On the rear end of a robot's hollow motor shaft, one part must clamp the rotor together and carry a slip clutch.

Heights count from the motor cover, toward the shaft's end.
- The shaft is Ø35 up to 0, then M30 x 1 up to 7 mm. Crossed slots in its end, 1.8 mm deep, take a key for holding it.
- The rear bearing's inner ring ends at −3 mm, just below the cover's Ø38 hole.
- The clutch's friction washers, Ø40.4 inside and Ø47 outside, start at 1.7 mm. A pressure plate above them must turn with this part yet slide along it. An M40 x 1 nut sets the spring.
- An encoder ring screws on by M40 x 1, seated at 13.5 mm.
- A 25 x 32 x 4 mm bearing sits inside at 7.5 mm, its outer ring free to slide.
- Clutch torque is 2 N m, in both directions; tightening torque is 20 N m.

600 a year are wanted.

Since everything here sits round the shaft's axis, one turned nut can do it all. 303 stainless cuts cleanly into fine threads and won't rust beside the clutch.

Inside, a 35.03 mm pilot centres the hub on the shaft ahead of its M30 x 1 thread. A Ø37.1 nose passes the cover and presses on the bearing's inner ring. Beyond the thread a 32 mm bore houses the small bearing, and is wide enough to pass the key that holds the shaft during tightening.

Outside, a Ø47 flange, 0.5 mm clear of the cover, backs the clutch. The M40 x 1 thread serves both the nut and the encoder ring. Two flats, 38 mm apart, run down almost to the flange: they take the spanner, and key the pressure plate so that it can follow the washers as they wear.

The clutch turns both ways and could loosen the thread, so an M3 set screw through one flat locks it.

The part in OpenSCAD (millimetres):

```openscad
// Large brake hub. The nut of the motor shaft, drawn to 20 N m by its flats against a key in the shaft's slots, and locked by a set screw.
// Its flats also key the pressure plate.

$fn = 192;

SLIP = 0.03;
BREAK = 0.3;  // broken edge
LAND = 0.4;
CLUTCH_AT = 1.7;
FLATS_AT = CLUTCH_AT + BREAK;  // the hub's flats run down almost to the flange, so that the plate follows all the washers' wear
FLAT = 1;
SHAFT_END = 7;
THREAD_AT = 1.6;  // the motor shaft's thread
HUB_SCREW = 3;
HUB_SCREW_AT = 4.1;  // locks the brake hub on that thread, with its tip below the slots
READER = 0.9;
READER_GAP = 0.4;
WAVE_HEIGHT = 1.6;
HUB_NOSE = WAVE_HEIGHT + 1.4;  // the brake hub reaches through the cover to the rear bearing

height = 18;  // of the heat sink
shaft = 35;
shaft_thread = 30;
tube_bearing = 32;
hub = 40;

clutch = hub + 7;
board_z = height + LAND;
ring_top = board_z - READER - READER_GAP;
hub_end = ring_top - 3.6;

// z counts from the motor cover, toward the shaft's end.
pilot = shaft + SLIP;
nose = shaft + 2.1;
web = SHAFT_END + 0.2;
brake_hub_profile = [
    [pilot, -HUB_NOSE, BREAK],
    [nose, -HUB_NOSE],
    [nose, 0.5],
    [clutch, 0.5, BREAK],
    [clutch, CLUTCH_AT],
    [hub, CLUTCH_AT],
    [hub, hub_end, BREAK],
    [tube_bearing, hub_end, BREAK],
    [tube_bearing, web],
    [shaft_thread, web],
    [shaft_thread, THREAD_AT],
    [pilot, THREAD_AT]
];

function toward(p, q, distance) = p + (q - p) * distance / norm(q - p);

// [radius, z] round a turned section that is given as [diameter, z] or [diameter, z, chamfer].
function corners(profile) =
    let (n = len(profile), points = [for (p = profile) [p[0] / 2, p[1]]])
    [for (k = [0 : n - 1])
        each len(profile[k]) > 2
            ? [for (q = [points[(k + n - 1) % n], points[(k + 1) % n]]) toward(points[k], q, profile[k][2])]
            : [points[k]]];

module turned(profile) {
    rotate_extrude() polygon(corners(profile));
}

module two_flats(d, z) {
    for (a = [0, 180])
        rotate(a) translate([-d / 2, d / 2 - FLAT, z]) cube(d);
}

module hub_screw_hole() {
    translate([0, hub / 2, HUB_SCREW_AT])
        rotate([90, 0, 0]) cylinder(d = HUB_SCREW, h = hub / 2);
}

difference() {
    turned(brake_hub_profile);
    two_flats(hub, FLATS_AT);
    hub_screw_hole();
}
```
